Under the 100 °C oven of a vacuum gauge, a 4 mm space between the oven's floor and a plastic mounting plate needs insulating, in 3,000 gauges a year. A 12.7 mm inlet tube runs through its centre, passing 31 mm holes in both floor and plate, and already carries a 30 mm flange when this part is fitted; three pillars up to 7.5 mm in diameter cross the space at a radius of 19.5 mm, 120° apart, and two lugs on the plate stand 25 mm from the axis. The part bears no load, since the pillars carry the oven, and the room outside is at 15 to 40 °C.

The space needs something light that fills it and stands 100 °C. Melamine foam is good for 150 °C, and a sheet 4 mm thick fills the height exactly. A steel-rule die cuts the flat shape in one stroke.

The disc is 49 mm across, which leaves 0.5 mm to the lugs. Its 14.7 mm centre hole clears the tube by 1 mm, so the foam also closes most of the 31 mm holes, where warm air would otherwise escape.

That hole cannot pass the 30 mm flange. A slit 7.5 mm wide therefore runs from it to the rim, and the foam springs open to slip over the tube from the side.

One pillar stands in the slit. The other two stand in notches of the same width, open to the rim. Closed holes there would leave a strip of only 24.5 − 23.25 = 1.25 mm, which would tear.

The model, in build123d:

```python
"""Floor foam."""

from build123d import *

TUBE_D = 12.7
PILLAR_D = 7.5
BOLT_R = 19.5
FLOOR_FOAM = 4
FLOOR_FOAM_D = 49

with BuildPart() as p:
    with BuildSketch():
        Circle(FLOOR_FOAM_D / 2)
        Circle(TUBE_D / 2 + 1, mode=Mode.SUBTRACT)
        with PolarLocations(FLOOR_FOAM_D / 2, 3):
            SlotCenterToCenter(FLOOR_FOAM_D - 2 * BOLT_R, PILLAR_D, mode=Mode.SUBTRACT)
        Rectangle(FLOOR_FOAM_D, PILLAR_D, align=(Align.MIN, Align.CENTER), mode=Mode.SUBTRACT)  # slit that slips over the tube
    extrude(amount=FLOOR_FOAM)

result = p.part
```
